Coarse litter that a sweeping brush throws backward has to land in a drawer, which a cleaner draws out to the right and tips into a bin. From the brush axis (x rearward), the floor (z up) and the machine's middle (y to the right), it slides in a steel sleeve with a runner at z 9.5 from x 46 back, a roof at z 48.3, a rear wall at x 72.4 and ends at y ±96; a 6.5 mm hole in the 1 mm runner at x 58, y 85 can hold it, litter comes through a window from z 21 to 46 and y −93 to 93, and a rubber lip stands out to x 37.2 below it. On the way out everything ahead of x 73 must pass under z 50 and anything behind that under z 30, the hand reaches in to about y 200, and 1,500 wet-proof drawers are needed a year.

PP suits a box that gets wet, dropped and rinsed, and one injection moulding includes handle, stop and catch. The tray is 34 × 194 mm and 38.5 high, which leaves 0.3 mm under the roof and 0.8 at the back.

Its front wall is cut down to z 21, level with the window, so litter flies in and the remaining sill keeps it there. The walls taper from 2.4 mm at the floor to 1.6 at the top, so that the core and the outside both release.

A flat tongue runs on to y 196, where a hand finds it, and ends in a 12 mm upstand for the fingers. Beside the tray the tongue widens to x 78: this shoulder meets the end of the sleeve's rear wall and stops the drawer. It is only 2.2 mm thick and passes low. A conical pip, 0.6 mm high, drops into the runner's hole and lets go with a pull.

The model, in CadQuery:

```python
"""Debris box. An open drawer for coarse litter, with a sill toward the brush, a tongue to pull it by and a pip that clicks into its sleeve."""

import math
import cadquery as cq

DRAFT = math.tan(math.radians(1))
TRAY_X, TRAY_Y, TRAY_Z, TRAY_SILL, TRAY_GRIP = (37.6, 71.6), 97, (9.5, 48), 21, (46, 70, 196)  # a drawer behind the brush, drawn out to the right
SLEEVE_Y = 96
TRAY_CATCH = (58, 85)
SLOPE = math.tan(math.radians(0.6))  # the draft of ribs and of walls that stand like ribs

TRAY_FLOOR = TRAY_Z[0] + 2.2

(low, top), (x0, x1, tip) = TRAY_Z, TRAY_GRIP
taper = SLOPE * (top - TRAY_FLOOR)
middle = sum(TRAY_X) / 2


def ring(grow):
    """The outline of the tray, moved outward by grow."""
    return (
        cq.Sketch()
        .rect(TRAY_X[1] - TRAY_X[0] + 2 * grow, 2 * TRAY_Y + 2 * grow)
        .vertices()
        .fillet(4 + grow)
    )


def walls(grow_floor, grow_top):
    """A drafted block from the tray's floor to its top."""
    return (
        cq.Workplane("XY", origin=(middle, 0, TRAY_FLOOR))
        .placeSketch(ring(grow_floor), ring(grow_top).moved(cq.Location(cq.Vector(0, 0, top - TRAY_FLOOR))))
        .loft(ruled=True)
    )


def corner(x, y):
    return cq.selectors.NearestToPointSelector((x, y, (low + TRAY_FLOOR) / 2))


floor = cq.Workplane("XY", origin=(middle, 0, low)).placeSketch(ring(0)).extrude(TRAY_FLOOR - low)

tongue = (
    cq.Workplane("XY", origin=(0, 0, low))
    .polyline([
        (x0, TRAY_Y - 8),
        (x1, TRAY_Y - 8),
        (x1, SLEEVE_Y + 0.3),
        (x1 + 8, SLEEVE_Y + 0.3),
        (x1 + 8, TRAY_Y + 5),
        (x1, TRAY_Y + 16),
        (x1, tip),
        (x0, tip),
    ])
    .close()
    .extrude(TRAY_FLOOR - low)
    .edges("|Z and >Y").fillet(4)
    .edges(corner(x1 + 8, SLEEVE_Y + 0.3)).fillet(1)
    .edges(corner(x1 + 8, TRAY_Y + 5)).fillet(3)
    .edges(corner(x1, TRAY_Y + 16)).fillet(5)
)

sill = (
    cq.Workplane("YZ", origin=(TRAY_X[0] - 1, 0, 0))
    .polyline([
        (-TRAY_Y + 6, TRAY_SILL),
        (TRAY_Y - 6, TRAY_SILL),
        (TRAY_Y - 5, top + 1),
        (-TRAY_Y + 5, top + 1),
    ])
    .close()
    .extrude(5)
    .edges("|X and <Z").fillet(3)
)

grip_x, grip_y = x1 - x0 - 6, 2.2
grip = (
    cq.Workplane("XY", origin=((x0 + x1) / 2, tip - 2.9, TRAY_FLOOR))
    .rect(grip_x, grip_y)
    .workplane(offset=12)
    .rect(grip_x - 24 * DRAFT, grip_y - 24 * DRAFT)
    .loft(ruled=True)
)

pip = cq.Workplane(obj=cq.Solid.makeCone(3, 1.5, 0.6, cq.Vector(*TRAY_CATCH, low), cq.Vector(0, 0, -1)))

result = (
    floor
    .union(tongue)
    .union(walls(0, -taper))
    .cut(walls(-1.6 - 2 * taper, -1.6 - taper))
    .cut(sill)
    .union(grip)
    .union(pip)
)
```
